We need the fixed internal gear of a planetary stage, which is also a length of the gearbox's outer casing. Take one end face as datum; the other lies 30 mm away.

At each end an aluminium casing part (one Ø89.5, one 90 mm square) enters with a Ø71 pilot 7 mm long. Each pilot carries an O-ring between 1.5 and 3.5 mm from the face, standing 0.35 mm proud. Eight M5 screws on Ø80, 25° either side of each main axis, pass right through.

Three planets roll inside at a radius of 25.2 mm, centred 15 mm from the datum. They have 21 teeth, module 0.8, 20° pressure angle, profile shift +0.35, and are 14 mm wide. Their carrier is Ø62.

The teeth hold 64 N·m, reversing, and the clamped faces pass up to 96 N·m. The outside gets hosed down. Yearly number: 1,200.

The planets settle the teeth: 2 × (25.2 + 8.4)/0.8 gives 84. Each planet presses with 64/(3 × 0.0336) = 635 N, or 57 N/mm² over 14 mm of width and module 0.8. Tempered 42CrMo4 suits that and serves as casing too, but bare it would rust under the hose. So the outside, chamfers included, is primed and painted after grinding and before the gearbox is built, at most 0.1 mm thick, with the end faces, screw holes, recesses and teeth masked; at Ø89.7 it still stays within the 90 mm square.

The ring is turned, then broached. Each end has a Ø71 recess 7.5 mm deep, half a millimetre more than the pilot, so the flat faces meet first. That leaves 15 mm of teeth. The tooth gaps end at Ø69.8, inside the recesses, so the broach passes straight through. Both recesses are ground true to the teeth, because they centre the shafts on either side. A 20° lead-in from Ø71.8 presses the O-rings in without cutting them.

The Ø5.5 screw holes leave little metal: 2.4 mm to the tooth gaps, 2.0 mm to the outside and 1.75 mm to the recess, less at its mouth.

The model, in build123d:

```python
"""Ring gear."""

from math import acos, cos, dist, pi, radians, sin, tan
from build123d import *

BODY_D = 89.5  # bare steel; primer and paint add at most 0.1 all round
RING_W = 30
BREAK = 0.3
EDGE = 0.5
RING_PILOT = 71
PILOT_L = 7
SCREW_PCD, SCREW_ANGLE = 80, 25
M5_CLEAR = 5.5
MODULE = 0.8
SUN_Z = 42
PLANET_Z = 21
SHIFT = 0.35
PRESSURE = 20
THINNING = 0.02
RING_Z = SUN_Z + 2 * PLANET_Z


def polar(r, angle):
    return r * cos(angle), r * sin(angle)


def four(pcd, *starts):
    """Places on a bolt circle, every 90 degrees from each start."""
    return [polar(pcd / 2, radians(start + 90 * k)) for k in range(4) for start in starts]


HOUSING_SCREWS = four(SCREW_PCD, -SCREW_ANGLE, SCREW_ANGLE)


def contour(*corners):
    """Half section of a turned piece, up the outside and down the inside: (diameter, z[, chamfer])."""
    points = []
    for k, (d, z, *size) in enumerate(corners):
        if not size:
            points.append((d, z))
            continue
        for d2, z2, *_ in (corners[k - 1], corners[(k + 1) % len(corners)]):
            share = size[0] / dist((d / 2, z), (d2 / 2, z2))
            points.append((d + (d2 - d) * share, z + (z2 - z) * share))
    return points


def half_section(points):
    with BuildSketch(Plane.XZ) as sketch:
        with BuildLine():
            Polyline([(d / 2, z) for d, z in points], close=True)
        make_face()
    return sketch.sketch


def mouth(d, face, way):
    """Corners of the 20 degree lead-in of a bore that takes a seal."""
    return [(d + 0.8, face), (d, face - way * 1.1)][::way]


def flanks(teeth, shift, below, above, thinning):
    """Points on the two involute flanks of each spur tooth, anticlockwise."""
    pitch_r = MODULE * teeth / 2
    base = pitch_r * cos(radians(PRESSURE))
    root, tip = pitch_r + MODULE * (shift - below), pitch_r + MODULE * (shift + above)
    thickness = MODULE * (pi / 2 + 2 * shift * tan(radians(PRESSURE))) - thinning

    def involute(r):
        angle = acos(min(1, base / r))
        return tan(angle) - angle

    radii = [root + (tip - root) * k / 5 for k in range(6)]
    side = [(r, thickness / 2 / pitch_r + involute(pitch_r) - involute(r)) for r in radii]
    return [[polar(r, 2 * pi * k / teeth - way * half) for r, half in side[::way]] for k in range(teeth) for way in (1, -1)]


def gear_outline(sides):
    with BuildSketch() as sketch:
        with BuildLine():
            for k, flank in enumerate(sides):
                Line(sides[k - 1][-1], flank[0])
                Spline(flank)
        make_face()
    return sketch.sketch


RING_BORE, RING_RECESS = 66, PILOT_L + EDGE
RING_GAPS = flanks(RING_Z, SHIFT, 1, 1.25, -THINNING)
RING_GEAR = contour(
    (BODY_D, 0, BREAK), (BODY_D, RING_W, BREAK), *mouth(RING_PILOT, RING_W, 1), (RING_PILOT, RING_W - RING_RECESS),
    (RING_BORE, RING_W - RING_RECESS), (RING_BORE, RING_RECESS), (RING_PILOT, RING_RECESS), *mouth(RING_PILOT, 0, -1))

with BuildPart() as ring:
    revolve(half_section(RING_GEAR))
    extrude(gear_outline(RING_GAPS), RING_W, mode=Mode.SUBTRACT)
    with Locations(HOUSING_SCREWS):
        Hole(M5_CLEAR / 2)

result = ring.part
```
